A drone's 40 litre spray tank drains through a strainer that must unscrew for cleaning. This part gives the tank the thread for it.

The tank is HDPE with a 4 mm wall. At the outlet it has a 24 mm hole, with a flat 40 mm across around it; that outer face is the datum, and the strainer hangs below it. The strainer has an M36 x 2 internal thread. Its seat lies 16.6 mm inside its rim, round a 28 mm bore, and carries a flat rubber ring, 36.2 x 20 x 2 mm, which should be squeezed by about a fifth. Flow is 14 litres a minute of pesticide or fertiliser. No screw may go through the tank's wall, and the joint to the tank is permanent. We make 2,000 tanks a year.

A permanent, tight joint to an HDPE tank without screws points to a weld, and that needs the same plastic. I make the ring of HDPE and spin-weld its flange to the tank. Being round, it is turned from bar, which needs no mould.

A 23.8 mm spigot, 3 mm long, centres it in the 24 mm hole while it spins. The 38 mm flange stays within the 40 mm flat and is 3 mm thick. The strainer's rim lands on it, so the flange also sets the seal: from there to the ring's end face is 15 mm, which leaves 1.6 mm for the 2 mm rubber.

The 36 mm land for the thread is chamfered at both ends, with a 33 mm relief behind it for the tool to run out. The 18 mm bore passes 14 litres a minute at 0.9 m/s. The ring's end face reaches out to 33 mm and the strainer's seat in to 28 mm, so the rubber is squeezed over a band 2.5 mm wide.

The model, in CadQuery:

```python
"""Sump ring."""

import cadquery as cq

SUMP_THREAD = 36

SUMP_RING = [(9, -3), (11.9, -3), (11.9, 0), (19, 0), (19, 3), (16.5, 3), (16.5, 6.5), (SUMP_THREAD / 2, 8), (SUMP_THREAD / 2, 16.5), (16.5, 18), (9, 18)]


def make_sump_ring():
    """Spin-welded to the tank's outlet. Drawn upside down: z = 0 is the tank's outer face, and z points down to the strainer."""
    return cq.Workplane("XZ").polyline(SUMP_RING).close().revolve(360, (0, 0, 0), (0, 1, 0))


result = make_sump_ring()
```
